Each side of a prosthetic elbow ends in a cover that hides the axle and holds the plastic elbow shell to the metal frame. Measured outward from the elbow's middle, along its axis: the axle's end is at 28.3 mm and has an M6 thread 18 mm deep; the frame's face is at 28.6. The shell has a Ø15 hole there and, outside it, a round recess of Ø47.4 with its floor at 32 mm and its rim at 33. On the arm's outer side, a Ø6.4 hole for a pin also goes through the recess's floor, 21.2 mm from the axis. Axle and shell don't turn against each other. Sleeves slide over the elbow, and nothing may stand beyond 42 mm. The part meets table edges, sweat and rain, but no joint load. Two go on an arm, so 50 are made a year.

The cover needs a round plate and a thread on one axis, and 50 a year don't pay for a mould. It is turned in one piece from acetal rod, which doesn't corrode and slides well under cloth.

The plate is Ø47, so 0.2 mm of gap runs round it in the recess; only the pin's hole reaches further past its edge, by 0.9 mm. It seats on the shell at 32 mm and clamps the shell against the pull of its own M6 stud. The stud reaches 14 mm in and has about 10 mm inside the axle, plenty for a plastic thread that carries only this clamping. A Ø12 shoulder, 3 mm long, ends 0.4 mm short of the frame, so the frame never keeps the plate off its seat. A plain stud's thread would: the axle's end comes within 0.7 mm of the shoulder, and a thread of 1 mm pitch needs about 2 mm to run out, so the cap would jam about 1.3 mm before it seats. The stud therefore has a groove of Ø4.4, 2 mm wide, next to the shoulder, with rounded corners, since acetal is weak at a sharp notch; 9 mm of thread are left in the axle, still one and a half diameters.

Outside, the plate has a 1.2 mm edge and then rises in a flat dome to 4.5 mm, or 36.5 mm from the middle. The edge stands 0.2 mm out of the recess, where a sharp corner would catch a sleeve. So it is rounded to 0.5 mm, and the round begins 0.1 mm below the recess's rim.

A smooth dome would leave nothing to turn the cap by, since it sits in the recess. So two blind holes are drilled into the dome after turning, for a spanner with Ø3 pins: Ø3.2, 2.5 mm deep and 24 mm apart. They leave 0.8 mm of plate under the drill's point, and their rims are chamfered, so that they don't catch a sleeve either.

The part in OpenSCAD (millimetres):

```openscad
// Side cap. Z points outward along the elbow's axis; z = 0 is the plate's seat, 32 mm from the elbow's middle.

$fn = 180;
eps = 0.01;

EDGE = 0.3;  // chamfer on turned edges
CAP_D = 47;
CAP_SEAT = 32;
CAP_TOP = 36.5;
ARC_STEPS = 12;

// [diameter, z, corner]: a positive corner is a chamfer, a negative one is a radius.
SIDE_CAP = [
    [0, -14], [6, -14, 0.6], [6, -5, EDGE],
    [4.4, -5, -0.4], [4.4, -3, -0.4], [12, -3, EDGE], [12, 0],  // the thread runs out in the groove
    [CAP_D, 0, EDGE], [CAP_D, 1.2, -0.5],
    [36, CAP_TOP - CAP_SEAT - 0.5, -12], [12, CAP_TOP - CAP_SEAT, -100], [0, CAP_TOP - CAP_SEAT]
];

function unit(v) = v / norm(v);

// Points of an arc of radius r in the corner p; a and b point along its two sides.
function arc(p, a, b, r) =
    let (half = acos(a * b) / 2,
         centre = p + unit(a + b) * r / sin(half),
         first = p + a * r / tan(half) - centre,
         start = atan2(first[1], first[0]),
         turn = (cross(a, b) < 0 ? 1 : -1) * (180 - 2 * half))
    [for (i = [0 : ARC_STEPS])
        let (t = start + turn * i / ARC_STEPS)
        centre + r * [cos(t), sin(t)]];

function corner(p, a, b, size) =
    size > 0 ? [p + a * size, p + b * size]
    : size < 0 ? arc(p, a, b, -size)
    : [p];

// The face that a turned outline revolves.
module half_section(outline) {
    n = len(outline);
    spots = [for (p = outline) [p[0] / 2, p[1]]];
    polygon([
        for (k = [0 : n - 1])
            let (p = spots[k],
                 a = unit(spots[(k + n - 1) % n] - p),
                 b = unit(spots[(k + 1) % n] - p),
                 size = len(outline[k]) > 2 ? outline[k][2] : 0)
            for (q = corner(p, a, b, size)) q
    ]);
}

// A blind hole to drill down from z = 0; sink is the diameter of its countersink.
module bore(d, depth, sink) {
    mirror([0, 0, 1])
        rotate_extrude()
            polygon([
                [0, -eps],
                [sink / 2 + eps, -eps],
                [d / 2, (sink - d) / 2],
                [d / 2, depth],
                [0, depth + 0.3 * d]
            ]);
}

difference() {
    rotate_extrude()
        half_section(SIDE_CAP);

    // For a spanner with 3 mm pins. Depth and countersink count from the dome's top, 0.25 above its face at the holes.
    for (x = [-12, 12])
        translate([x, 0, CAP_TOP - CAP_SEAT])
            bore(d = 3.2, depth = 2.75, sink = 4.3);
}
```
